- Turns the main rotor of a 17 kg unmanned helicopter and passes its lift to the frame.
- Heights are measured from the underside of the lower bearing, z = 0.
- Two ball bearings, 12 × 24 × 6 mm: z = 0 to 6 and z = 117 to 123.
- Clutch sleeve, 12 mm bore, above the lower bearing: a fitted 4 mm cross bolt at z = 41.
- Lift collar under the upper bearing: an M3 cross screw at z = 112.75, parallel to the sleeve's bolt.
- Rotor hub: a 12 mm socket from z = 188 to 221, with a fitted 4 mm bolt at z = 204, square to the other two.
- A spherical bearing of 12 mm bore slides between z = 147 and 179.
- Only 4 mm is free below the lower bearing, and the mast may not lift out of it.
- Torque 15 N m, 20 N m peak, at 1,350 rpm. Thirty a year.

Bearings, hub and slider all ask for 12 mm, so the open choices are bore, steel and finish. A 7 mm bore takes away 34% of the weight but only 12% of the torsional strength. At 20 N m the plain tube sees 20,000 / 300 = 67 MPa.

The cross bolts load it harder. Each wall takes about 20,000 / 9.5 = 2.1 kN on 4 × 2.5 mm, or 210 MPa. Hardened 42CrMo4 at 45 HRC bears that easily and also resists wear from the sliding bearing.

The tube is turned at its ends, cross-drilled, hardened and ground to 11.98 mm. Both bolt holes are reamed to 4 mm so that changing torque cannot work them loose; the collar's hole is a plain 3.1 mm. A circlip groove, 1.1 mm wide, sits directly under the lower bearing. The mast ends 2.5 mm below that bearing, inside the free 4 mm.

The model, in CadQuery:

```python
"""Mast. Its lower end is at z = 0, 2.5 mm below the underside of the lower bearing.

MAST_Z0, MAST_Z1, LOWER_Z, UPPER_Z, SLEEVE_Z, COLLAR_Z and HEAD_BOLT_Z count from the ground, where that underside is at 201.
"""

import cadquery as cq

AFT = "YZ"
RIGHT = "XZ"
MAST_BEARING = (12, 24, 6)
CLUTCH = (20, 26, 26)
SHIM_T = 0.5
HEAD_BOLT_Z = 405
HEAD_BOLT = (4, 25, 18, 4)
SLEEVE_BOLT = (4, 28, 20, 4)
MAST_D, MAST_FIT, MAST_BORE, MAST_Z0, MAST_Z1 = 12, 0.02, 7, 198.5, 421
UPPER_Z = 318
LOWER_Z = 197
LOWER_T = 10
COLLAR_H = 7.5
COLLAR_Z = UPPER_Z - SHIM_T - COLLAR_H
SLEEVE_Z = LOWER_Z + LOWER_T
SLEEVE_FOOT = 3.5
SLEEVE_FLANGE_Z = SLEEVE_FOOT + CLUTCH[2]  # height over SLEEVE_Z of the sleeve's flange, which takes the bolt just above the clutch
SLEEVE_BOLT_H = SLEEVE_FLANGE_Z + 5.5

CIRCLIP = {12: (11.5, 1, 1.8, 3.3, 1.7, 3.4, 3.3), 20: (19, 1.2, 2.6, 4, 2, 4, 3.6), 25: (23.9, 1.2, 3, 4.4, 2, 4, 4.2)}  # DIN 471: groove, thickness, width, lug, hole, lug width, gap
MAST_L = MAST_Z1 - MAST_Z0
MAST_GROOVE = (SLEEVE_Z - MAST_BEARING[2] - 1.1 - MAST_Z0, 1.1)
MAST_HOLES = [
    (SLEEVE_Z + SLEEVE_BOLT_H, RIGHT, SLEEVE_BOLT[0]),
    (COLLAR_Z + COLLAR_H / 2, RIGHT, 3.1),
    (HEAD_BOLT_Z, AFT, HEAD_BOLT[0]),
]


def groove(shaft_d, z, width):
    return (
        cq.Workplane("XY", origin=(0, 0, z))
        .circle(shaft_d / 2 + 0.1)
        .circle(CIRCLIP[shaft_d][0] / 2)
        .extrude(width)
    )


mast = (
    cq.Workplane("XY")
    .circle((MAST_D - MAST_FIT) / 2)
    .extrude(MAST_L)
    .edges("%CIRCLE")
    .chamfer(0.6)
    .faces(">Z")
    .workplane(origin=(0, 0, MAST_L))
    .hole(MAST_BORE)
    .cut(groove(MAST_D, *MAST_GROOVE))
)

for z, plane, d in MAST_HOLES:
    mast = mast.cut(
        cq.Workplane(plane, origin=(0, 0, z - MAST_Z0)).circle(d / 2).extrude(MAST_D, both=True)
    )

result = mast
```
